This rotary plug meters the gas in a hob tap. Heights are from the level where its conical seat is 10 mm across; angles are anticlockwise from the right.

- Seat: 5° a side, widening upward to a height of 17 mm; below it a clear relief, 1.5 mm deep.
- Gas rises through a 6 mm hole on the axis. Outlet: 3.5 mm hole at 90°, 5 mm up. Bypass: 1.9 mm hole at 140°, 6.5 mm up.
- Anticlockwise from off: open at 90°, falling gradually, bypass only at 160°.
- Push rod: 3 mm, on the axis, stroke 4.5 mm, gas-tight with a 3 x 1.5 mm O-ring.
- Spring: 6.5 mm outside, on a 7 mm washer 9.4 mm up, pressing down with 5 to 19 N.
- Drive: 2.5 mm pin on the left, 23.5 mm up at off, sinking 4.5 mm. It sits in a 6.94 mm spindle on the axis, whose lower end is 20.9 mm up at off and sinks with it.
- Cover: 10.5 mm bore from 17 mm up, ceiling at 24.7 mm.
- Turning torque 0.2 N m at most; 240,000 a year.

A cone sealing on a film of grease must be round and smooth, so the plug is turned from brass C360 bar, slotted, grooved and drilled, and its cone is ground last, over port and groove.

Gas enters a 6 mm hollow from below and leaves by a 3 mm port. At off, about 4.5 mm of cone lies between port and outlet. Behind the port runs a groove 0.8 mm high whose depth falls from 1.4 mm to nothing over 48°; it throttles the flame by degrees. At 160° it no longer reaches the outlet but feeds the bypass.

Above the hollow, a 5.5 mm gland squeezes the O-ring on the rod by 17 %. A 7.4 mm pocket holds washer and spring. With the knob released at an open setting the spring presses with about 11 N, which on this cone gives roughly 0.1 N m. With the knob pressed home it is 19 N and about 0.18 N m, close to the limit.

A 2.6 mm slot in the neck takes the pin, and is deep enough that the pin never touches its floor.

The model, in CadQuery:

```python
"""Plug. The level where the seat is 10 mm across lies at z = 29. Drawn at off, a quarter turn before the main port faces the outlet. The groove behind the port then throttles the flame
by degrees, and at low feeds only the bypass. The cone seals on a film of grease."""

from math import cos, radians, sin, tan
import cadquery as cq

OUTLET_Z = 34
TAP_D = 18
CONE_Z = 29
CONE_R = 5
CONE_ANGLE = 5
GREASE = 0.02
PLUG_LOW, PLUG_CONE, PLUG_TOP, PLUG_NECK, PLUG_SLOT = 28.5, 40, 53.2, 10, 2.6
HOLLOW_D, HOLLOW_Z, GLAND_D, GLAND_Z, POCKET_D, POCKET_Z = 6, 35.8, 5.5, 36.6, 7.4, 38.4
MAIN_PORT, PORT_ANGLE, GROOVE_Z, GROOVE_W, GROOVE_SAW = 3, 8, OUTLET_Z + 0.5, 0.8, 6
GROOVE = ((-2, 1.4), (-26, 0.5), (-50, 0))  # angles round the plug, and the metering groove's depth there
STROKE = 4.5
ROD_D = 3
PIN_Z = 52.5
PIN_D = 2.5
SLOT_Z = PIN_Z - STROKE - PIN_D / 2 - 0.6  # at full stroke the pin stays 0.6 off the slot's floor


def polar(r, angle):
    return r * cos(radians(angle)), r * sin(radians(angle))


def cone_d(z):
    return 2 * (CONE_R + (z - CONE_Z) * tan(radians(CONE_ANGLE)))


def groove_path():
    """The arc on which the middle of the saw runs."""
    points = [cq.Vector(*polar(cone_d(GROOVE_Z) / 2 - depth + GROOVE_SAW / 2, angle)) for angle, depth in GROOVE]
    return points, cq.Edge.makeThreePointArc(*points).arcCenter()


def beside(points, center, distance):
    """The path's points, moved away from its centre."""
    moved = [point + (point - center).normalized() * distance for point in points]
    return [(point.x, point.y) for point in moved]


path, center = groove_path()
outer = beside(path, center, GROOVE_SAW / 2)
inner = beside(path, center, -GROOVE_SAW / 2)

body = (
    cq.Workplane("XZ")
    .polyline([
        (HOLLOW_D / 2, PLUG_LOW),
        (cone_d(PLUG_LOW) / 2 - GREASE, PLUG_LOW),
        (cone_d(PLUG_CONE) / 2 - GREASE, PLUG_CONE),
        (PLUG_NECK / 2, PLUG_CONE),
        (PLUG_NECK / 2, PLUG_TOP),
        (POCKET_D / 2, PLUG_TOP),
        (POCKET_D / 2, POCKET_Z),
        (GLAND_D / 2, POCKET_Z),
        (GLAND_D / 2, GLAND_Z),
        ((ROD_D + 0.2) / 2, GLAND_Z),
        ((ROD_D + 0.2) / 2, HOLLOW_Z),
        (HOLLOW_D / 2, HOLLOW_Z),
    ])
    .close()
    .revolve(360, (0, 0, 0), (0, 1, 0))
)

port = (
    cq.Workplane(cq.Plane(origin=(0, 0, OUTLET_Z), normal=(*polar(1, PORT_ANGLE), 0)))
    .circle(MAIN_PORT / 2)
    .extrude(TAP_D)
)

groove = (
    cq.Workplane("XY", origin=(0, 0, GROOVE_Z))
    .moveTo(*outer[0])
    .threePointArc(outer[1], outer[2])
    .tangentArcPoint(inner[2], relative=False)
    .threePointArc(inner[1], inner[0])
    .tangentArcPoint(outer[0], relative=False)
    .close()
    .extrude(GROOVE_W)
)

slot = cq.Workplane("XY", origin=(-PLUG_NECK / 2, 0, SLOT_Z)).box(
    PLUG_NECK, PLUG_SLOT, PLUG_NECK, centered=(True, True, False)
)

result = body.cut(port).cut(groove).cut(slot)
```
